Two gearboxes, one above each leg of a walking robot, must be held together as a pelvis. Twenty robots are built a year.

- Datum: the middle of the part's underside.
- The legs' turning axes are 68.5 mm to the left and right.
- Each gearbox offers a flat floor, 4.76 mm thick, for the part to lie on. It can be fixed from below. The floor begins 27 mm from the datum and ends inboard in a half circle about the turning axis.
- Inside each gearbox, a worm wheel turns. Its edge comes within 55.4 mm of the datum.
- An electronics housing, 70 mm wide and 17 high, hangs on the rear face.
- Load: 20 N of equipment on top. With one leg lifted, the part is bent by up to 7.4 N m.
- The two gearboxes must stay parallel, also after repair.
- Low mass is welcome.

Strength is easily had here; holding two gearboxes true is the real task. The beam is a length of 38.1 × 19.05 mm flat bar in 6061-T6, sawn, drilled and tapped. Its stock faces serve as they are.

At 105 mm long, it ends 2.9 mm short of each worm wheel and lies on about 25 mm of each floor. In that overlap, four M4 screws clamp each gearbox from below, 26 mm apart across the bar. Two 3 mm dowels at each end fix its direction, so a gearbox goes back as it was.

Bending by 7.4 N m gives only about 4 MPa. The metal along the middle carries next to nothing, so a 14 mm bore runs from end to end. It saves about 44 g and leaves 2.5 mm above and below.

Two M3 threads in the rear face, 32 mm apart, hold the electronics housing. They end clear of the bore.

On a blank top face, nothing would hold the 20 N of equipment on a robot that walks. So it has four M4 threads, 10 mm deep, centred between the gearboxes, 44 mm apart along the bar and 26 mm across. They pass 4 mm beside the bore.

The part in FreeCAD (millimetres):

```python
"""Pelvis beam. A closed section; z = 0 is its underside."""

import FreeCAD as App
import Part
from FreeCAD import Vector

X, Y, Z = Vector(1, 0, 0), Vector(0, 1, 0), Vector(0, 0, 1)
BOTH = (1, -1)
lead_in = 0.3
dowel_d = 3
dowel_depth = 6
beam_len, beam_d, beam_h = 105, 38.1, 19.05
beam_screws = [(x, y) for x in (39, 47.5) for y in (-13, 13)]
beam_dowels = [(43, -9), (43, 9)]
beam_bore = 14  # along the middle, which carries next to nothing
housing_screws = [(-16, 6), (16, 6)]
equipment_screws = [(x, y) for x in (-22, 22) for y in (-13, 13)]  # in the top face, beside the bore


def holes(shape, mouths, out, d, depth, mouth_d=0):
    """Holes from mouths on a face that looks toward out; mouth_d is that of a 90 degree countersink or lead-in."""
    inward = out * -1
    for p in mouths:
        shape = shape.cut(Part.makeCylinder(d / 2, depth, Vector(*p), inward))
        if mouth_d:
            shape = shape.cut(Part.makeCone(mouth_d / 2, d / 2, (mouth_d - d) / 2, Vector(*p), inward))
    return shape


def seats(shape, mouths, out, d, depth):
    """Reamed holes with a lead-in."""
    return holes(shape, mouths, out, d, depth, d + 2 * lead_in)


part = Part.makeBox(beam_len, beam_d, beam_h, Vector(-beam_len / 2, -beam_d / 2, 0))
part = holes(part, [(side * x, y, 0) for side in BOTH for x, y in beam_screws], Z * -1, 4, 11)
part = seats(part, [(side * x, y, 0) for side in BOTH for x, y in beam_dowels], Z * -1, dowel_d, dowel_depth)
part = holes(part, [(x, beam_d / 2, z) for x, z in housing_screws], Y, 3, 10)
part = holes(part, [(x, y, beam_h) for x, y in equipment_screws], Z, 4, 10)
part = holes(part, [(beam_len / 2, 0, beam_h / 2)], X, beam_bore, beam_len)

result = part.removeSplitter()
Part.show(result)
```
